Above a float's oil reservoir we need a lid that takes its spring, stops its piston and carries a battery pack.

z = 0 is the lid's lower seat on the frame.
- Frame: three M4 studs on a 54.5 mm radius at 90, 210 and 330 degrees, tightened to 1000 N. Aluminium sleeves, 6.04 mm in body and 8 mm in flange, go in from both faces and carry that force; their length is made to suit.
- Clear tube below: 100 mm outside, 96 mm bore, ending at z = −0.6. Keep it centred.
- Spring: 57 mm outside, pushing up at z = 0 with at most 133 N.
- Piston rim: 83 to 95 mm in diameter, to be stopped at z = −3.
- Level sensor from above, central: M10 x 1 nose 12 mm long, with a 3 mm nut.
- Leads pass at 30 degrees: two of 2.2 mm, one of 3.5 mm.

Hull bore: 120 mm. Pack: 1.3 kg, standing on the lid, with a 30 mm hole up its middle. Gas must pass as the piston moves. 40 a year.

With the sleeves taking the 1000 N, the lid itself only sees the spring and the pack. Acetal turned from bar is light and strong enough. The spring loads the three sleeve flanges with 133 / (3 x 22 mm²) = 2 MPa.

The plate is 4 mm thick and 118.5 mm across, 0.75 mm clear of the hull all round. With the 3 mm nut it uses 7 mm of the sensor's 12 mm nose.

Underneath, a ring 3 mm high does three jobs. Its 95.4 mm outside centres the clear tube, its 59 mm inside keeps the spring in place, and its face stops the piston's rim at z = −3.

The centre hole is 10.2 mm for the sensor. Two 4 mm vents on a 12 mm radius lie outside the nut, inside the spring and under the pack's 30 mm hole, so gas passes freely. The three 6 mm holes take the sleeves as a press fit. An 18 mm wide notch at 30 degrees lets the leads by.

CAD program (build123d, mm):

```python
"""Reservoir lid."""

import math
from build123d import *

RESERVOIR_STROKE, RESERVOIR_SPARE = 150, 12  # 1.0 litre at the diaphragm's mean diameter of 92, and 80 cm3 to spare
CUP_FLOOR = 6
BONNET_BORE = 96
BONNET_PLAY = 0.6
DIAPHRAGM_T = 1
PISTON_H = 96
PISTON_CROWN = 9
LID_SPIGOT, LID_VENT_R, LID_VENT_D, LEVEL_HOLE_D = 3, 12, 4, 10.2
Z_CUP = 548
Z_PISTON = Z_CUP + CUP_FLOOR + DIAPHRAGM_T + RESERVOIR_STROKE  # the piston's foot when the reservoir holds its 1.0 litre
Z_LID = Z_PISTON + PISTON_H + RESERVOIR_SPARE + LID_SPIGOT
RESERVOIR_SPRING = (3.4, 57, 12, 273, Z_LID - Z_PISTON - PISTON_CROWN)
ROD_R = 54.5
ROD_ANGLES = (90, 210, 330)
SLEEVE_D = 6
DECK_D = 118.5
DECK_T = 4
NOTCH_R = 53
NOTCH_W = 18
NOTCH_CORNER = 3
POWER_WAY = 30


def polar(r, angle):
    return r * math.cos(math.radians(angle)), r * math.sin(math.radians(angle))


def half_section(corners):
    """Half the section of a round piece. A corner is (r, z), or (r, z, chamfer or fillet, size)."""
    with BuildSketch(Plane.XZ) as section:
        Polygon(*[c[:2] for c in corners], align=None)
        for treat, size in dict.fromkeys(c[2:] for c in corners if len(c) > 2):
            spots = [Vector(c[:2]) for c in corners if c[2:] == (treat, size)]
            treat([v for v in section.vertices() if any((Vector(v) - s).length < 1e-6 for s in spots)], size)
    return section.sketch


def cable_notches(angles):
    with BuildSketch() as notches:
        with Locations(*[Location((*polar(NOTCH_R + 10, a), 0), a) for a in angles]):
            RectangleRounded(20, NOTCH_W, NOTCH_CORNER)
    return notches.sketch


def rod_places(turn=0):
    return [polar(ROD_R, a + turn) for a in ROD_ANGLES]


SPRING_POCKET_D = RESERVOIR_SPRING[1] + 2
RESERVOIR_LID = [(0, 0), (SPRING_POCKET_D / 2, 0), (SPRING_POCKET_D / 2, -LID_SPIGOT, chamfer, 0.5), ((BONNET_BORE - BONNET_PLAY) / 2, -LID_SPIGOT, chamfer, 0.8), ((BONNET_BORE - BONNET_PLAY) / 2, 0),
                 (DECK_D / 2, 0, chamfer, 0.5), (DECK_D / 2, DECK_T, chamfer, 0.5), (0, DECK_T)]

with BuildPart() as lid:
    revolve(half_section(RESERVOIR_LID), Axis.Z)
    Hole(LEVEL_HOLE_D / 2)
    with PolarLocations(LID_VENT_R, 2):
        Hole(LID_VENT_D / 2)
    with Locations(*rod_places()):
        Hole(SLEEVE_D / 2)
    extrude(cable_notches([POWER_WAY]), amount=DECK_T, mode=Mode.SUBTRACT)

result = lid.part
```
